Please design the lid over the dust bin of a round robot vacuum cleaner. The owner opens it by hand, beyond upright, for every emptying; 200,000 are needed a year.

Datum: body axis and the shell's top face; y runs rearward. The lid fills a round recess of 112.3 mm radius, 3.2 deep, cut off at the front by the hinge. The hinge axis is at y −61.6, depth 2.4. Along it, between x ±96.3, a trough 4.8 deep runs from 3 mm ahead of the axis to 2.5 mm behind it. Slots 2.2 mm wide, outward from x ±96.3, take two hinge pins of 2 by 12 mm. A magnet of 8 mm lies flush in the recess floor at (0, 103); its partner in the lid is 8 by 1 mm. A finger notch in the shell, 32 mm wide and 6.2 deep, reaches 2 mm under the lid's rear edge.

Two pockets in the shell, x ±73.7 to ±90.3, reach 13 mm ahead of the hinge axis and 15.5 mm down; their rear walls are 2.4 mm behind it and can stop the open lid. A careless hand pushes the open lid's far edge with 5 N.

The lid is a flat ABS moulding, 2.6 mm thick and 0.2 mm below the shell's top. Its edge follows the recess at a radius of 112 mm, leaving 0.3 mm round it and 0.8 mm ahead of the hinge. Four small feet, 0.4 mm high, meet the recess floor, so it shuts without rocking. A 1 mm pocket at the rear takes the magnet.

Along the hinge runs a barrel of 4.4 mm. Holes of 1.98 mm, 6 mm deep, grip the pins, whose other halves turn in the shell. Two slides form them.

Two tails, 16 mm wide and 3 mm thick, reach 12.5 mm ahead of the hinge and meet the pockets' rear walls at 97°. The lid's leverage is large: 5 N at 174 mm becomes 5 × 174 / 12.5 = 70 N, or 35 N on each tail. That bends its root with 35 × 12.5 / (16 × 3² / 6) = 18 MPa, which ABS carries.

CAD program (build123d, mm):

```python
"""Top lid, upside down: z = 0 is the shell's top face, and z runs down into the body."""

import math
from build123d import *

PIN_D = 2
PIN_GRIP = 0.02
LID_R, LID_X, LID_Z, LID_T, DECK = 112, 96, 0.2, 2.6, 3.2
HINGE_Y = -61.6
HINGE_Z = 2.4
HINGE_R = 2.2
TAIL_X, TAIL_L = (74, 90), 12.5  # two tails ahead of the hinge stop the open lid
LID_MAGNET = (0, 103)
CUT = Mode.SUBTRACT


def polar(radius, angle, about=(0, 0)):
    return about[0] + radius * math.cos(math.radians(angle)), about[1] + radius * math.sin(math.radians(angle))


def rect(x0, x1, y0, y1, r=0.0, grow=0.0):
    with BuildSketch() as outline:
        with Locations(((x0 + x1) / 2, (y0 + y1) / 2)):
            size = abs(x1 - x0) + 2 * grow, abs(y1 - y0) + 2 * grow
            RectangleRounded(*size, r + grow) if r and r + grow > 0 else Rectangle(*size)
    return outline.sketch


def discs(d, *centres):
    with BuildSketch() as outline:
        with Locations(*(centres or [(0, 0)])):
            Circle(d / 2)
    return outline.sketch


def prism(outline, z0, z1, draft=0.0):
    """The outline extruded from z0 to z1; it narrows toward z1 by the draft."""
    solids = []
    for face in outline.faces():
        solid = Solid.extrude(face.moved(Pos(0, 0, z0)), (0, 0, z1 - z0))
        if draft:
            walls = [f for f in solid.faces() if abs(f.normal_at().Z) < 0.5]
            solid = solid.draft(walls, Plane((0, 0, z0), z_dir=(0, 0, z1 - z0)), draft)
        solids.append(solid)
    return solids


def pad(outline, z0, z1, draft=0.0):
    add(prism(outline, z0, z1, draft))


def pocket(outline, z0, z1, draft=0.0):
    add(prism(outline, z0, z1, draft), mode=CUT)


def placed(solids, *places):
    return [solid.moved(place) for place in places for solid in solids]


def sideways(profile, x0, x1):
    """A profile in y and z, extruded from x0 to x1."""
    return placed(prism(profile, x0, x1), Plane.YZ.location)


def and_left(solids):
    return [*solids, *(solid.mirror(Plane.YZ) for solid in solids)]


def lid_outline(grow=0.0, front=HINGE_Y - HINGE_R):
    side = -math.sqrt((LID_R + grow) ** 2 - (LID_X + grow) ** 2)
    with BuildSketch() as outline:
        with BuildLine():
            ThreePointArc((LID_X + grow, side), (0, LID_R + grow), (-LID_X - grow, side))
            Polyline((-LID_X - grow, side), (-LID_X - grow, front - grow), (LID_X + grow, front - grow), (LID_X + grow, side))
        make_face()
    return outline.sketch


with BuildPart() as lid:
    pad(lid_outline(front=HINGE_Y), LID_Z, LID_Z + LID_T)
    add(sideways(discs(2 * HINGE_R, (HINGE_Y, HINGE_Z + 0.01)), -LID_X, LID_X))
    add(and_left(prism(rect(*TAIL_X, HINGE_Y - TAIL_L, HINGE_Y), LID_Z, DECK)))
    pad(discs(3, *(polar(LID_R - 5, angle) for angle in (20, 70, 110, 160))), LID_Z + LID_T, DECK)  # it shuts on these
    pocket(discs(8.1, LID_MAGNET), LID_Z + LID_T - 1, DECK)
    add(and_left(sideways(discs(PIN_D - PIN_GRIP, (HINGE_Y, HINGE_Z)), LID_X - 6, LID_X)), mode=CUT)

result = lid.part
```
